Design the swivelling socket that joins a sewer crawler to its tether. It lies level for driving and turns 90° upright for hoisting. Datum: pivot centre, socket axis pointing rearward.

It turns between cheeks 31 mm apart, with a rounded edge of 21 mm radius about the pivot. A wall joins the cheeks 22 mm ahead of the pivot. Two hollow pivots press into it, 13 mm across and 7 deep. Six cores leave through one of them. A 6 mm stop pin crosses it 10.25 below and 10.25 ahead of the pivot and runs in slots in both cheeks.

The tether's plug has an M30 × 1.5 nut that reaches 16 mm forward of the socket's rim. Its sealed spigot is 19.96 mm across and 14 long, and a 2 mm key stands 11.5 mm out of its shoulder, 12 mm below the axis. The pin insert behind the spigot is 20 mm across and 10 long. Pull is 780 N, in sewage. 240 a year.

Socket, thread and seal bore share one axis, so I turn the part from stainless 303 and mill the rest.

The rim stands 40 mm behind the pivot. The plug's nut then ends at 24 mm and clears the 21 mm cheeks by 3 mm as the socket swings. The 20 mm bore is 24 mm deep, which holds the insert and the whole spigot. Its mouth is chamfered for the O-ring.

The body is 36 mm across, with two flats 30.6 mm apart, which leaves 0.2 mm to each cheek. Its nose ends 16 mm ahead of the pivot, and a 5 mm chamfer keeps its corner within 21.1 mm as it swings, 0.9 mm clear of the wall. A 10 mm bore leads the cores from the insert to a 7.5 mm cross hole through the pivots.

The stop pin's hole meets the edge where flat and round body run out. An 8 mm spot face on each side lets the drill start square.

The weakest ring is the relief before the thread, 27.6 mm outside and 20 inside: 780/284 = 2.7 MPa. Fits and threads set the size, not strength.

CAD program (CadQuery, mm):

```python
"""Tail swivel, lying level. The origin is the pivot's centre; z runs rearward along the socket's axis, x along the pivots, and y points down."""

import math
import cadquery as cq

SIDES = (1, -1)
TAIL_CHEEKS = (15.5, 38)
TAIL_PIN_D = 14
TAIL_STOP_R = 14.5
PLUG_KEY_R = 12

STOP_START, TAIL_SPOT = -135, 4  # the stop pin's angle from the socket's axis, and the depth of its spot faces

half = TAIL_CHEEKS[0] - 0.2
turn = math.radians(STOP_START)
pin = (-TAIL_STOP_R * math.sin(turn), TAIL_STOP_R * math.cos(turn))

# (radius, z) corners, revolved about z
swivel = (
    cq.Workplane("XZ")
    .polyline([
        (0, -16), (18 - 5, -16), (18, -16 + 5),
        (18, 20 - 1), (18 - 1, 20), (13.8, 20), (13.8, 23),
        (15, 23), (15, 40 - 1), (15 - 1, 40),
        (10 + 0.6, 40), (10, 40 - 0.6), (10, 16),
        (5, 16), (5, -4), (0, -4),
    ])
    .close()
    .revolve(360, (0, 0), (0, 1))
)

# flat cheeks
swivel = swivel.intersect(cq.Workplane("XY").box(2 * half, 38, 120))

# pivot holes
for s in SIDES:
    swivel = swivel.cut(
        cq.Workplane("YZ", origin=(s * half, 0, 0)).circle((TAIL_PIN_D - 1) / 2).extrude(-s * 8)
    )
swivel = swivel.cut(cq.Workplane("YZ").circle(7.5 / 2).extrude(half, both=True))

# stop pin hole
swivel = swivel.cut(cq.Workplane("YZ").center(*pin).circle(5.98 / 2).extrude(half, both=True))
for s in SIDES:  # spot faces, so that the drill starts square
    swivel = swivel.cut(
        cq.Workplane("YZ", origin=(s * half, 0, 0)).center(*pin).circle(8 / 2).extrude(-s * TAIL_SPOT)
    )

# plug key hole
swivel = swivel.cut(
    cq.Workplane("XY", origin=(0, PLUG_KEY_R, 40)).circle(2.1 / 2).extrude(-12)
)

result = swivel
```
